Under the nose of a toy car lies a pan with the grille on its front; released, it flips 180° and becomes the robot's chest. The datum is the ground midway between the side hinges, y toward the tail, z up. It turns on a 1.5 mm cross pin at y = 0, z = 3.9, between fixed barrels that begin at x = ±6.5. A coil of 4.2 mm bore, 3.1 long, drives it with up to 5.3 N·mm; its 5 mm leg ends in a cut wire that fingers could reach on the open robot. Folded, the pan hangs on the side panels' floors, flat at z = 6.1 from x = ±12.4 outward and y = −13 to −3, and stops upward on the helmet's brow at z = 7.2, y = −14 to −9. Behind y = −25, folded forearms lie from x = ±9.8 outward, up to z = 14, and must stay trapped; their undersides rise from z = 7.4 to 8.6 at y = −22.5 and stay at 8.6 from there back. A badge with two 2 mm pegs at x = 0, y = −22 and −29 sits at z = 14.2. 100,000 a year, for rough play.

A tray suits this: a 1.3 mm floor with a wall standing up to z = 14.2, which stiffens it and keeps the forearms in at x = ±9.75. It is ABS in the clear grade, moulded with a front slide for the grille and a side pin for the hinge's bore.

The lug fills x = −6.2 to about 3. The rest of the 12.4 mm is a 3.7 mm arbor for the coil. The bore is 1.7 mm, so the pan swings freely on its pin.

Two ears reach out to x = ±14.2 and lie on the panels' floors, with bevelled edges so that they slide into place. A raised panel in the floor ends 0.02 mm under the helmet's brow and sets the folded height.

Beside the lug, a narrow rib rises to z = 9.0 behind the spring's leg. It doesn't cover the cut wire of a straight leg: it ends only 0.1 mm past the tip and leaves the leg's other side open, so fingers still reach the sharp end. The spring's designer is therefore asked to turn the leg's end back flat against the rib, on the coil's side, in a bend 1.4 mm wide, its top still at z = 8.9. The cut end then points down at the coil from z = 6.5, less than 1 mm away from it, where no finger fits. The right side panel's hinge uses the same spring and has room for the bend. The spring is still drawn with a straight leg, and such a spring must not be fitted. The bend reaches x = 4.41, past the narrow rib's edge at 4.15, so a shoulder on the rib backs it out to x = 4.75. The shoulder stops at z = 8.3, 0.4 mm under the helmet. Two sockets carry the badge's pegs.

The model, in build123d:

```python
"""Chest."""

import math
from build123d import *

WALL = 1.3
DRAFT = 1.0
RIB_DRAFT = 0.6
GAP = 0.3
PIN_D = 1.5
PIN_PLAY = 0.2
PEG_D, PEG_HOLE_D, PEG_LENGTH = 2.0, 2.05, 2.6
BOSS_D = 4.0
LEAD_IN = 0.4
HINGE_SPRING = dict(wire=0.35, radius=2.275, turns=7.5, legs=(5, 5), wound=235)
ARBOR_D = 3.7
COIL_ROOM = 3.25
LEG_SEAT = HINGE_SPRING["radius"] + HINGE_SPRING["wire"] / 2
FLOOR = 4.8
CHEST_Z = 3.9
CHEST_R = 2.2
CHEST_LUG_X = 6.2
LIP_Z = 14.3
CHEST_X, CHEST_TOP, GRILLE_X, EAR_Y = 9.75, 14.2, 10.5, (-13.2, -7.2)
EAR_X, EAR_Z = 14.2, (FLOOR + WALL + 0.05, FLOOR + WALL + 1.25)  # the ears lie on the flat of the side panels' floors, past both bevels
LEG_GUARD_X, LEG_GUARD_TOP = (2.65, 4.15), CHEST_Z + HINGE_SPRING["legs"][0] + 0.1
SHOULDER_X, SHOULDER_TOP = (3.5, 4.75), LEG_GUARD_TOP - 0.7  # backs the turned-back end of the spring's leg, and stays under the helmet
CHEST_PANEL, BROW_Z = (-2.9, 2.9, -15.2, -8.6), 7.2
CHEST_PLAN = [(CHEST_X, -3), (CHEST_X, -15.8), (6.2, -22), (4.6, -34)]
GRILLE_PLAN = [(GRILLE_X, -32.9), (GRILLE_X, -36.2), (0, -37.4, 40)]
PLATE_PEGS = [(0, -22), (0, -29)]
CUT = Mode.SUBTRACT


def spot(axis, u, v, w):
    return {"x": Vector(w, u, v), "y": Vector(u, w, v), "z": Vector(u, v, w)}[axis]


def whole(half):
    return [*half, *((-p[0], *p[1:]) for p in reversed(half) if p[0])]


def rect(u0, u1, v0, v1, r=0):
    return [(u0, v0, r), (u1, v0, r), (u1, v1, r), (u0, v1, r)]


def both(*solids):
    return [s for solid in solids for s in (solid, solid.mirror(Plane.YZ))]


def outline(axis, w, points, inset=0.0):
    """A closed outline across an axis, with its corner radii, moved inward by inset."""
    spots = [Vector(p[0], p[1]) for p in points]
    sense = math.copysign(1, sum(a.cross(b).Z for a, b in zip(spots, spots[1:] + spots[:1])))
    corners = []
    for k, p in enumerate(points):
        come, go = (spots[k] - spots[k - 1]).normalized(), (spots[(k + 1) % len(spots)] - spots[k]).normalized()
        turn = math.atan2(come.cross(go).Z, come.dot(go)) * sense
        inward = Vector(-come.Y - go.Y, come.X + go.X).normalized() * sense
        tip = spots[k] + inward * (inset / math.cos(turn / 2))
        r = max(p[2] - math.copysign(1, turn) * inset, 0.15) if p[2:] and p[2] else 0
        run, crest = r * abs(math.tan(turn / 2)), math.copysign(r / math.cos(turn / 2) - r, turn)
        corners.append([spot(axis, q.X, q.Y, w) for q in (tip - come * run, tip + inward * crest, tip + go * run)])
    edges = []
    for (a, b, c), following in zip(corners, corners[1:] + corners[:1]):
        if (c - a).length > 1e-6:
            edges.append(Edge.make_three_point_arc(a, b, c))
        if (following[0] - c).length > 1e-6:
            edges.append(Edge.make_line(c, following[0]))
    return Wire(edges)


def lean(height, draft=DRAFT):
    return abs(height) * math.tan(math.radians(draft))


def tiers(axis, points, levels, inset=0.0):
    return Solid.make_loft([outline(axis, w, points, inset + step) for w, step in levels], ruled=True)


def pad(axis, points, start, end, draft=DRAFT, inset=0.0):
    """An extrusion that narrows from start to end by its draft."""
    if not draft:
        return Solid.extrude(Face(outline(axis, start, points, inset)), spot(axis, 0, 0, end - start))
    return tiers(axis, points, [(start, 0), (end, lean(end - start, draft))], inset)


def block(x, y, z, draft=DRAFT, r=0):
    """A box of three spans that narrows from the first z to the second."""
    return pad("z", rect(*x, *y, r), *z, draft)


def rod(axis, u, v, d, start, end, draft=0.0):
    at = Plane(spot(axis, u, v, start), z_dir=spot(axis, 0, 0, end - start))
    if not draft:
        return Solid.make_cylinder(d / 2, abs(end - start), at)
    return Solid.make_cone(d / 2, d / 2 - lean(end - start, draft), abs(end - start), at)


def across(half):
    return -half, half


def chest_lug_hole():
    return rod("x", 0, CHEST_Z, PIN_D + PIN_PLAY, -CHEST_LUG_X - 1, CHEST_LUG_X + 1)


def grille(inset=0.0):
    """The grille leans back; its face is moved inward by inset."""
    back = GRILLE_PLAN[0]
    sections = [outline("z", z, whole([(back[0] - lean(z - FLOOR), back[1] - lean(z - FLOOR))] + [(x and x - lean(z - FLOOR), y + set_back + inset, *r) for x, y, *r in GRILLE_PLAN[1:]]))
                for z, set_back in ((FLOOR, 0), (LIP_Z - 0.5, 1.9))]
    return Solid.make_loft(sections, ruled=True)


top = FLOOR + WALL
with BuildPart() as chest:
    add(pad("z", whole([(CHEST_X, -LEG_SEAT), (CHEST_X, -24), (GRILLE_X - 1, -34)]), FLOOR, top, 0))
    add(pad("z", whole(CHEST_PLAN), FLOOR + 0.5, CHEST_TOP, RIB_DRAFT, 0.02))
    add(pad("z", whole([(CHEST_X, 0), *CHEST_PLAN[1:]]), top, CHEST_TOP + 1, -RIB_DRAFT, WALL + 0.1), mode=CUT)
    # Grille: a recessed field between two posts, with two cranked bars
    add(grille())
    field = pad("y", whole([(8.2, 5.9), (7.2, 12.9)]), -40, -33.2, 0)
    bars = [pad("y", whole(half), -40, -30, 0) for half in ([(4.3, 10.9), (5.6, 12.2), (5.0, 12.7), (4.0, 11.7)], [(4.2, 7.6), (5.2, 8.4), (8.5, 8.4), (8.5, 9.2), (4.9, 9.2), (3.9, 8.4)])]
    add(field.cut(*bars).cut(grille(0.7)), mode=CUT)
    # Raised panel in the pan; shut, it stops on the helmet's brow
    add(pad("z", rect(*CHEST_PANEL, 0.8), top - 0.2, BROW_Z - 0.02, 20))
    # Lug with the spring's arbor and seat; bevelled ears that rest on the side panels, and sockets for the badge
    lug = [(-LEG_SEAT - 1, FLOOR), (-CHEST_R - 0.05, FLOOR), (-CHEST_R, CHEST_Z - CHEST_R, CHEST_R - 0.1), (CHEST_R, CHEST_Z - CHEST_R, CHEST_R), (CHEST_R, top, CHEST_R), (-LEG_SEAT - 1, top)]
    add(pad("x", lug, -CHEST_LUG_X, CHEST_LUG_X - COIL_ROOM, 0))
    add(rod("x", 0, CHEST_Z, ARBOR_D, 0, CHEST_LUG_X))
    seat = (-LEG_SEAT - 1.1, -LEG_SEAT - 0.01)
    add(block(across(CHEST_LUG_X), seat, (top - 0.5, top + 1.4)))
    # Behind the spring's leg the seat rises past the wire's bend; the cut end is yet to be turned back toward the coil, away from fingers
    add(block(LEG_GUARD_X, seat, (top - 0.5, LEG_GUARD_TOP)))
    add(block(SHOULDER_X, seat, (top - 0.5, SHOULDER_TOP)))
    add(chest_lug_hole(), mode=CUT)
    add(both(tiers("z", rect(CHEST_X - 1.2, EAR_X, *EAR_Y, 1), [(EAR_Z[0], 0.7), (EAR_Z[0] + 0.5, 0), (EAR_Z[1] - LEAD_IN, 0.01), (EAR_Z[1], 0.6)])))
    for x, y in PLATE_PEGS:
        add(rod("z", x, y, BOSS_D + GAP, top - 0.5, CHEST_TOP, RIB_DRAFT))
        add([rod("z", x, y, PEG_HOLE_D, CHEST_TOP - PEG_LENGTH - GAP, CHEST_TOP + 1), rod("z", x, y, PEG_D - GAP, CHEST_TOP, top + 2, DRAFT)], mode=CUT)

result = chest.part
```
